A walker's user rests each forearm in a padded shell, and this piece is that shell under its 4 mm foam lining. It sits on a flat aluminium saddle, 56 mm wide and 114 mm long, with four M4 threads 35 mm apart across, the outer pair 6.5 mm from the edge, and 80 mm apart along. The forearm's support should be centred 34 mm ahead of the saddle's middle. If the user leans with full weight on both arms, each side carries 450 N. Skin and sleeves touch the edges, and staff wipe it with disinfectant. Production is 100 a year.

A curved shell with a solid foot would need a mould or much milling. At 100 a year I sinter it in PA12 and paint it, so the shape is free.

The shell is 4 mm thick and 172 mm long. Its inside radius is 90 mm, which leaves 86 mm at the lining's face. The edges turn up on a 14 mm inside radius, so the arm stays in. Skin and sleeves touch the shell's rims and ends, and 4 mm of plastic cut square would meet them with hard corners, so every exposed edge has a 1.5 mm radius. Overall it is about 121 mm wide.

The saddle is only 56 mm wide. A haunch therefore spreads from a 48 mm foot, centred on the screws, out to 83 mm, where it runs into the shell's underside, and carries the shell's flanks. The front 63 mm overhangs the saddle, stiffened by the curved section.

The saddle runs 5 mm past the shell's rear end, where nothing would hollow the haunch out. A haunch as long as the saddle would leave a hard ridge there, 6 mm above the lining's face and right under the forearm. So the haunch stops 2 mm inside the shell's end, and the end's rounded edge runs on beneath without a break.

The M4 heads sit in 8.4 mm counterbores with 4 mm of plastic beneath them. They stay under the lining, so the arm does not feel them.

CAD program (FreeCAD, mm):

```python
"""Trough. Its origin is on the saddle's top, midway between the screws across and 34 mm ahead of the saddle's middle; ahead is -y."""

from math import cos, radians, sin

import FreeCAD as App
import Part
from FreeCAD import Vector

SIDES = (1, -1)
Y, Z = Vector(0, 1, 0), Vector(0, 0, 1)
CLEAR = {3: 3.4, 4: 4.5, 5: 5.5, 6: 6.6, 8: 9, 10: 11}
SADDLE = 48
SADDLE_L = 114
SADDLE_Y = -697
SADDLE_EDGE, TROUGH_SCREWS = 17.5, 40
TROUGH_L, TROUGH_Y, TROUGH_R, TROUGH_ARC, TROUGH_FLAT = 172, -731, 86, 30, 6
TROUGH_EDGE_R = 10
TROUGH_EDGE_ARC = 50
TROUGH_T = 4
LINER_T = 4
TROUGH_ROUND = 1.5  # radius of the edges that skin and sleeves touch
HAUNCH_END = 2  # how far the haunch stops inside the shell's rear end, clear of its rounded edge
TROUGH_RISE, HAUNCH = 6, (48, 16)  # the haunch's flank slants from the foot's edge toward this point, and meets the shell's underside before it

# centre of the trough's wide arc, at the front end
MIDDLE = Vector(0, -TROUGH_L / 2, TROUGH_RISE + LINER_T + TROUGH_R)


def polar(centre, r, angle):
    """The point at r from centre, angle degrees from straight down toward +x."""
    a = radians(angle)
    return centre + Vector(r * sin(a), 0, -r * cos(a))


def drill(shape, spots, way, d, depth):
    return shape.cut([Part.makeCylinder(d / 2, depth, p, way) for p in spots])


def trough_screws():
    return [(s * SADDLE_EDGE, k * TROUGH_SCREWS) for s in SIDES for k in SIDES]


def trough_line(depth):
    """Points from rim to rim, depth below the liner's face: the ends and middles of the arcs."""
    r, edge, lean = TROUGH_R + depth, TROUGH_EDGE_R + depth, TROUGH_ARC + TROUGH_EDGE_ARC
    a = radians(TROUGH_ARC)
    flat = Vector(TROUGH_FLAT * cos(a), 0, TROUGH_FLAT * sin(a))
    bend = polar(MIDDLE, TROUGH_R - TROUGH_EDGE_R, TROUGH_ARC) + flat
    right = [
        polar(MIDDLE, r, TROUGH_ARC),
        polar(bend, edge, TROUGH_ARC),
        polar(bend, edge, TROUGH_ARC + TROUGH_EDGE_ARC / 2),
        polar(bend, edge, lean),
    ]
    left = [Vector(-p.x, p.y, p.z) for p in reversed(right)]
    return left + [polar(MIDDLE, r, 0)] + right


def trough_section(depth, thickness):
    """The trough's section, depth below the liner's face: a wide arc whose edges turn up."""
    inner, outer = trough_line(depth), trough_line(depth + thickness)
    edges = [Part.makeLine(inner[0], outer[0]), Part.makeLine(inner[-1], outer[-1])]
    for p in (inner, outer):
        edges += [
            Part.Arc(p[0], p[1], p[2]).toShape(),
            Part.makeLine(p[2], p[3]),
            Part.Arc(p[3], p[4], p[5]).toShape(),
            Part.makeLine(p[5], p[6]),
            Part.Arc(p[6], p[7], p[8]).toShape(),
        ]
    return Part.Face(Part.Wire(Part.sortEdges(edges)[0]))


y = SADDLE_Y - TROUGH_Y

shell = trough_section(LINER_T, TROUGH_T).extrude(Y * TROUGH_L)
ends = [e for e in shell.Edges if abs(e.CenterOfMass.y) > TROUGH_L / 2 - 0.01]
along = [e for e in shell.Edges if abs(e.CenterOfMass.y) < 0.01]
rims = sorted(along, key=lambda e: e.CenterOfMass.z)[-4:]
shell = shell.makeFillet(TROUGH_ROUND, ends + rims)  # both ends, and the rims

front, rear = y - SADDLE_L / 2, TROUGH_L / 2 - HAUNCH_END
corners = [(SADDLE / 2, 0), HAUNCH, (-HAUNCH[0], HAUNCH[1]), (-SADDLE / 2, 0), (SADDLE / 2, 0)]
haunch = Part.Face(Part.makePolygon([Vector(a, front, b) for a, b in corners])).extrude(Y * (rear - front))
flanks = [e for e in haunch.Edges if abs(e.CenterOfMass.z - HAUNCH[1] / 2) < 0.01]
haunch = haunch.makeFillet(TROUGH_ROUND, flanks)  # where the haunch's flanks meet its ends
haunch = drill(haunch, [MIDDLE], Y, 2 * (TROUGH_R + LINER_T + 1), TROUGH_L)

trough = shell.fuse(haunch).removeSplitter()
trough = drill(trough, [Vector(a, y + b, 0) for a, b in trough_screws()], Z, CLEAR[4], 20)
trough = drill(trough, [Vector(a, y + b, 4) for a, b in trough_screws()], Z, 8.4, 20)

result = trough
Part.show(result)
```
